Four copper load bars hang from a breaker's terminals, each on a single bolt. Something must stop them from swivelling when cable lugs are tightened.

- Datum: middle of the row of bars, at the height of their M8 fixing holes, 40 mm below the breaker's bolts.
- Bars: 40 mm wide, 10 mm thick, 70 mm apart, back faces in one plane.
- Above: the breaker's underside, at 18 mm. Below: lug nuts, from 24 mm down.
- Ends: earthed steel box walls, 516 mm apart inside. Each has a 4 mm thick bracket with an M8 hole 234 mm from the middle, set to suit this part's depth.
- Lug bolts are tightened to 80 N m, one at a time.
- 480 V between bars: at least 8 mm through air and 14 mm over surfaces.
- 150 a year.

The part ties four live bars to an earthed box, so it must insulate and still take a spanner's torque. GPO-3, a glass polyester laminate for switchgear, does both. It is sawn from bar and drilled.

Tightening a lug turns its bar about the breaker's bolt, 40 mm above this part: 80 N m / 0.04 m = 2 kN along the beam. An 8 mm bolt in 25 mm of laminate then bears with 2,000 / (8 x 25) = 10 MPa.

The section is 25 mm deep and 30 mm high, which leaves 3 mm under the breaker and 9 mm over the lug nuts. The length of 504 mm leaves 6 mm to each wall.

Six plain 9 mm holes take the four bars and the two brackets. Between neighbouring bars 30 mm of bare laminate remains, twice the 14 mm required.

CAD program (CadQuery, mm):

```python
"""Bar support. Each load bar is bolted to it, and so can't swivel on the breaker's terminal."""

import cadquery as cq

T = 2  # sheet of the box's walls
CLEAR = {4: 4.5, 5: 5.5, 6: 6.6, 8: 9, 10: 11, 12: 13.5, 16: 17.5}
BOX_L = 520
POLE_PITCH = 70
BAR_SUPPORT = (BOX_L - 16, 25, 30)


def spaced(pitch, count):
    return [pitch * (k - (count - 1) / 2) for k in range(count)]


POLE_XS = spaced(POLE_PITCH, 4)
LOAD_BAR_BOLTS = [(x, 0) for x in POLE_XS]
BAR_CLEAT_BOLTS = [(x, 0) for x in spaced(BOX_L - 2 * T - 48, 2)]

long, deep, high = BAR_SUPPORT
support = (
    cq.Workplane("XY")
    .box(long, deep, high, centered=(True, False, True))
    .faces("<Y")
    .workplane(origin=(0, 0, 0))
    .pushPoints(LOAD_BAR_BOLTS + BAR_CLEAT_BOLTS)
    .hole(CLEAR[8])
)

result = support
```
